- Carries a servo motor's rotor and drives a gearbox pinion. Positions are in mm behind the mounting face; minus is in front.
- Output: 19 h6, out to -55, with a 6 x 6 x 40 key and an M6 end thread. The pinion must stop clear of a pilot that ends at -5.
- Flame-path bore 22.26 from 3 to 16.3, for a 22 h6 shaft; then a 22 mm lip seal to 20.3.
- Bearings: 25 x 62 x 17 from 21 to 38; 17 x 47 x 14 from 119 to 133, which locates the shaft.
- Rotor core: bore 24, from 44 to 112, with a 3 mm ring at each end and an 8 x 7 x 63 key.
- Encoder hub: 1:10 taper, 8.9 at 137, drawn on by an M4 screw.
- Loads: 18 N m; 900 N sideways at -30; 450 N along; 3,000 rpm.
- 1,000 a year.

Everything but the keyways is round, so I turn the shaft from tempered 42CrMo4 and grind its seats between centres. The track under the lip seal is hardened against wear.

The diameter steps down both ways from a 32 mm collar at 38 to 41. The front bearing seats against its front, the first end ring against its back, and the core is pressed on from behind. The rear bearing sits between the 24 mm seat's end and a circlip groove at 133.

The 22 mm track starts at -6.5, so a pinion stops 1.5 mm clear of the pilot. Grinding reliefs 0.3 deep lie at four of the shoulders. The one before the front bearing is the worst place: 900 N x 51.5 mm on a 21.4 mm section gives 48 MPa, which this steel bears easily.

The output keyway is 45 long and open at the end. At the tail, a taper from 9 to 8.3 mm centres the hub without play.

The part in OpenSCAD (millimetres):

```openscad
// Shaft.

$fn = 96;
EPS = 0.01;

EDGE = 0.5;
PITCH = [[3, 0.5], [4, 0.7], [6, 1], [20, 1.5], [25, 1.5]];
DRILL_POINT = 140;
PILOT_H = 5;
RECESS_DEPTH = 8;
SHAFT_PATH_L = 12.7;
SHAFT_PATH_EDGE = 0.3;
SEAL_SEAT_L = 4.1;
SEAL_BOSS_GAP = 0.6;
FRONT_BEARING = [25, 62, 17, 36.6, 11.5];  // 6305: bore, outside, width, inner ring, ball
REAR_BEARING = [17, 47, 14, 26.5, 8.7];  // 6303
Z_SEAL = RECESS_DEPTH - PILOT_H + SHAFT_PATH_L + 2 * SHAFT_PATH_EDGE;
Z_SEAL_BOSS = Z_SEAL + SEAL_SEAT_L;
Z_FRONT_BEARING = Z_SEAL_BOSS + SEAL_BOSS_GAP;
Z_COLLAR = Z_FRONT_BEARING + FRONT_BEARING[2];
RELIEF_DEPTH = 0.3;
SHEET = 0.5;
SHEETS = 136;
STACK = SHEET * SHEETS;
Z_STACK = 44;
CORE_BORE = 24;
CORE_PRESS = 0.03;
BALANCE_T = 3;
CORE_KEY = [8, 7, 63];
CORE_KEY_DEPTH = 4;
SHAFT_D = 19;
SHAFT_OUT = 55;
SHAFT_CHAMFER = 0.8;
KEY = [6, 6, 40];  // DIN 6885 A 6 x 6 in a P9 keyway
KEY_DEPTH = 3.5;
KEYWAY_W = 5.97;
KEYWAY_L = 45;
END_THREAD = 16;
END_CENTRE = 7.5;
TRACK_D = 22;
Z_SHOULDER = -PILOT_H - 1.5;  // a pinion or coupling stops on this shoulder, clear of the pilot
BEARING_PRESS = 0.01;  // k5 seats
COLLAR_D = 32;
SHAFT_RELIEF_W = 1.5;
Z_FRONT_SEAT = Z_FRONT_BEARING + 0.5;
Z_CORE_SEAT = Z_STACK - BALANCE_T;
Z_REAR_BEARING = 119;
Z_CLIPS = Z_REAR_BEARING + REAR_BEARING[2];
SHAFT_CLIP_GROOVE = 16.2;
SHAFT_CLIP_SLOT = 1.1;
Z_TAPER = Z_CLIPS + 3;  // encoder taper 1:10
TAPER_D = 9;
TAPER_L = 7;
TAPER = 0.1;
Z_TAIL = Z_TAPER + TAPER_L;
TAIL_THREAD = 10;
TAIL_CENTRE = 5;

// A turned profile of [diameter, z, chamfer] with its chamfers worked out into points.
function chamfered(profile) =
    let (n = len(profile))
    [for (k = [0 : n - 1])
        let (p = profile[k], corner = [p[0] / 2, p[1]])
        if (len(p) == 2) corner
        else for (q = [profile[(k + n - 1) % n], profile[(k + 1) % n]])
            let (side = [q[0] / 2, q[1]] - corner)
            corner + side * p[2] / norm(side)];

function drill_depth(d, thread) = thread + 1.6 * lookup(d, PITCH);

// A blind hole that runs down from the origin.
module drilled_hole(d, depth) {
    rotate_extrude()
        polygon([[0, EPS], [0, -depth - d / 2 / tan(DRILL_POINT / 2)], [d / 2, -depth], [d / 2, EPS]]);
}

module tapped_hole(d, thread) {
    drilled_hole(d - lookup(d, PITCH), drill_depth(d, thread));
    translate([0, 0, -thread])
        cylinder(d = d, h = thread + EPS);
}

module centre_cone(d) {
    h = d / 2 / tan(30);
    translate([0, 0, -h])
        cylinder(r1 = 0, r2 = d / 2 * (h + EPS) / h, h = h + EPS);
}

// A keyway along the shaft, open towards +y.
module keyway(length, width, height, floor_y, z) {
    translate([0, floor_y, z])
        rotate([-90, 0, 0])
            linear_extrude(height)
                hull()
                    for (side = [-1, 1])
                        translate([0, side * (length - width) / 2])
                            circle(d = width);
}

FRONT_SEAT = FRONT_BEARING[0] + BEARING_PRESS;
REAR_SEAT = REAR_BEARING[0] + BEARING_PRESS;
CORE_SEAT = CORE_BORE + CORE_PRESS;
TAIL_D = TAPER_D - TAPER * TAPER_L;
Z_CORE_KEY = Z_STACK + STACK / 2;

// Grooves: floor diameter, z, width
FRONT_RELIEFS = [
    for (s = [[SHAFT_D, Z_SHOULDER], [TRACK_D, Z_FRONT_SEAT], [FRONT_BEARING[0], Z_COLLAR]])
        [s[0] - 2 * RELIEF_DEPTH, s[1] - SHAFT_RELIEF_W, SHAFT_RELIEF_W]
];
REAR_GROOVES = [
    [REAR_BEARING[0] - 2 * RELIEF_DEPTH, Z_REAR_BEARING, SHAFT_RELIEF_W],
    [SHAFT_CLIP_GROOVE, Z_CLIPS, SHAFT_CLIP_SLOT]
];

// From the output end to the tail.
SHAFT_PROFILE = [
    [0, -SHAFT_OUT],
    [SHAFT_D, -SHAFT_OUT, SHAFT_CHAMFER],
    [SHAFT_D, Z_SHOULDER],
    [TRACK_D, Z_SHOULDER, EDGE],
    [TRACK_D, Z_FRONT_SEAT],
    [FRONT_SEAT, Z_FRONT_SEAT, EDGE],
    [FRONT_SEAT, Z_COLLAR],
    [COLLAR_D, Z_COLLAR, 0.3],
    [COLLAR_D, Z_CORE_SEAT, 0.3],
    [CORE_SEAT, Z_CORE_SEAT],
    [CORE_SEAT, Z_REAR_BEARING, 0.8],
    [REAR_SEAT, Z_REAR_BEARING],
    [REAR_SEAT, Z_TAPER, EDGE],
    [TAPER_D, Z_TAPER],
    [TAIL_D, Z_TAIL, 0.3],
    [0, Z_TAIL]
];

module turned_shaft() {
    rotate_extrude()
        difference() {
            polygon(chamfered(SHAFT_PROFILE));
            for (groove = concat(FRONT_RELIEFS, REAR_GROOVES))
                translate([groove[0] / 2, groove[1]])
                    square([1, groove[2]]);
        }
}

module shaft() {
    difference() {
        turned_shaft();

        keyway(2 * KEYWAY_L, KEYWAY_W, KEY[1], SHAFT_D / 2 - KEY_DEPTH, -SHAFT_OUT);
        keyway(CORE_KEY[2], CORE_KEY[0], CORE_KEY[1], CORE_BORE / 2 - CORE_KEY_DEPTH, Z_CORE_KEY);

        translate([0, 0, -SHAFT_OUT])
            rotate([180, 0, 0]) {
                tapped_hole(6, END_THREAD);
                centre_cone(END_CENTRE);
            }
        translate([0, 0, Z_TAIL]) {
            tapped_hole(4, TAIL_THREAD);
            centre_cone(TAIL_CENTRE);
        }
    }
}

shaft();
```
